The hip base turns with a walking robot's leg on the pitch drive. Zero is the drive flange's face on its axis; z points to the leg, y back.

The flange has a 30 mm pilot, and on a 76 mm circle eight M6 threads (first at 22.5°) and two 6 mm dowels on x, 4.5 mm proud. Cheeks meet the base at y = −60 and +50, with M6 screws at x = ±37 and 8 mm dowels at ±49, all at z = 8. Between them a drum of 65 mm radius turns about z = 75. The rear cheek is open 62 mm wide, up to z = 8.5.

Two 16 mm buffers at 81 mm radius, z = −8.5, end the travel with 4.1 kN. Each face then lies parallel to a radius 14° from +y, 14 mm nearer +y. A guard lies at z = −17.

Drive peak 320 N m; four a year.

The drum leaves 10 mm over the flange, so the base is an 8 mm plate, 112 × 110 mm, with 2 mm to spare. The cheeks' screws lie level with its top and need metal above them. Four corner pads rise to 16 mm but begin only at x = 31, where they clear the drum by 1.6 mm.

Torque enters through the dowels: 320 N m / 76 mm = 4.2 kN each, or 156 MPa on the 6 × 4.5 mm that stands in the plate. That suits 7075 aluminium. The flange's screws are countersunk, since the drum passes over them.

A tongue runs out through the rear cheek's opening, 44 mm wide at its root, and carries the dog that meets the buffers. The dog's flanks spread from 8 to 16 mm, so each meets its buffer squarely. At its foot 4.1 kN × 8.5 mm gives about 110 MPa at the wide end. It ends 0.5 mm short of the guard.

The base is milled from one block, so no joint lies between the dog and the cheeks' seats.

CAD program (CadQuery, mm):

```python
"""Hip base. On the pitch drive's flange; z is the pitch axis, y the roll axis, about which the drum turns. The origin is where they cross, 75 above the flange's face. A tongue at the back carries the dog of the pitch stops."""

import math
import cadquery as cq


LEAD_IN = 0.4  # chamfer on seats, spigots and shaft ends
UNDER = 0.02  # holes that hold a dowel or a bearing are reamed or bored so much under size
OVER = 0.02  # holes that slip over a dowel are reamed so much over size
PITCH = {3: 0.5, 4: 0.7, 5: 0.8, 6: 1.0, 8: 1.25}
CLEAR = {3: 3.4, 4: 4.5, 5: 5.5, 6: 6.6, 8: 9}
SUNK_HEAD = 2.24  # ISO 10642, in diameters
PILOT_D = 30
LINK_DOWEL_D = 6
BUFFER_D = 16
HIP_BUFFER_L = 28
HIP_BUFFER_R = 81
HIP_BUFFER_Z = -1.5
DOG_ANGLE = 14
DOG_ROOT = 44

# The large reducer's flange: circles are diameter, count and first angle
FACE = 7
LINK_SCREW = 6
LINK_CIRCLE = (76, 8, 22.5)
LINK_DOWELS = (76, 2, 0)
SHIELD_BACK = -63  # of the main drive

ROLL_L = 86
HIP_REACH = 176
PELVIS_FACE = 31
ROLL_FRONT = -44  # y of the yoke ring's back face
ROLL_BACK = ROLL_FRONT + ROLL_L
YOKE_RING_T = 14
YOKE_BACK_T = 6
HIP_BASE = PELVIS_FACE - SHIELD_BACK + FACE - HIP_REACH  # along the pitch axis
DOG_H = FACE - HIP_BUFFER_Z + BUFFER_D / 2
HIP_BASE_T, HIP_HALF, HIP_PAD, HIP_PAD_H = 8, 56, 25, 16
HIP_PAD_L = 20
CHEEK_FRONT, CHEEK_BACK = ROLL_FRONT - YOKE_RING_T - 2, ROLL_BACK + YOKE_BACK_T + 2  # their inner faces
CHEEK_T = 9
CHEEK_BOLTS, CHEEK_DOWELS = ([(-half, 0), (half, 0)] for half in (37, 49))  # at half the pads' height
CHEEK_DOWEL_D, CHEEK_DOWEL_L = 8, 24


def seat(body, points, diameter, depth=None):
    """Reamed or bored holes with their lead-in."""
    return body.pushPoints(points).cskHole(diameter, diameter + 2 * LEAD_IN, 90, depth)


def dog_corner(radius):
    """A corner of the dog, where the buffer's end meets it."""
    a = math.radians(DOG_ANGLE)
    x = -HIP_BUFFER_L / 2
    return x * math.cos(a) + radius * math.sin(a), radius * math.cos(a) - x * math.sin(a)


near_x, near_y = dog_corner(HIP_BUFFER_R - BUFFER_D / 2)
far_x, far_y = dog_corner(HIP_BUFFER_R + BUFFER_D / 2)

# Plate and tongue
base = (
    cq.Workplane("XY", origin=(0, 0, HIP_BASE))
    .polyline([
        (-HIP_HALF, CHEEK_FRONT), (HIP_HALF, CHEEK_FRONT), (HIP_HALF, CHEEK_BACK), (DOG_ROOT / 2, CHEEK_BACK),
        (far_x + 2, far_y), (-far_x - 2, far_y), (-DOG_ROOT / 2, CHEEK_BACK), (-HIP_HALF, CHEEK_BACK),
    ])
    .close()
    .extrude(HIP_BASE_T)
    .edges("|Z")
    .edges(cq.selectors.BoxSelector(
        (-DOG_ROOT / 2 - 1, CHEEK_BACK - 1, HIP_BASE),
        (DOG_ROOT / 2 + 1, CHEEK_BACK + 1, HIP_BASE + HIP_BASE_T),
    ))
    .fillet(8.5)
)

# Dog
dog = (
    cq.Workplane("XY", origin=(0, 0, HIP_BASE - DOG_H))
    .polyline([(-near_x, near_y), (near_x, near_y), (far_x, far_y), (-far_x, far_y)])
    .close()
    .extrude(DOG_H)
    .edges("|Z")
    .fillet(1)
)

# Pads for the cheeks
pads = (
    cq.Workplane("XY", origin=(0, (CHEEK_FRONT + CHEEK_BACK) / 2, HIP_BASE))
    .rarray(2 * HIP_HALF - HIP_PAD, CHEEK_BACK - CHEEK_FRONT - HIP_PAD_L, 2, 2)
    .rect(HIP_PAD, HIP_PAD_L)
    .extrude(HIP_PAD_H)
)
base = base.union(dog).union(pads)

# Blind threads, with the core drilled two pitches deeper, and dowel holes
for y, way in ((CHEEK_FRONT, -1), (CHEEK_BACK, 1)):
    face = cq.Workplane(cq.Plane((0, y, HIP_BASE + HIP_PAD_H / 2), (1, 0, 0), (0, way, 0)))
    base = (
        base.copyWorkplane(face)
        .pushPoints(CHEEK_BOLTS).hole(6, 13)
        .pushPoints(CHEEK_BOLTS).hole(6 - PITCH[6], 13 + 2 * PITCH[6])
    )
    base = seat(base, CHEEK_DOWELS, CHEEK_DOWEL_D - UNDER, CHEEK_DOWEL_L - CHEEK_T + 1.5)

# Link screws, sunk from above
diameter, count, first = LINK_CIRCLE
base = (
    base.copyWorkplane(cq.Workplane("XY", origin=(0, 0, HIP_BASE + HIP_BASE_T)))
    .polarArray(diameter / 2, first, 360, count)
    .cskHole(CLEAR[LINK_SCREW], SUNK_HEAD * LINK_SCREW, 90)
)

# Pilot and link dowels, from below
base = base.copyWorkplane(cq.Workplane(cq.Plane((0, 0, HIP_BASE), (1, 0, 0), (0, 0, -1))))
base = seat(base, [(0, 0)], PILOT_D)
base = seat(base, [(-LINK_DOWELS[0] / 2, 0), (LINK_DOWELS[0] / 2, 0)], LINK_DOWEL_D + OVER)

result = base
```
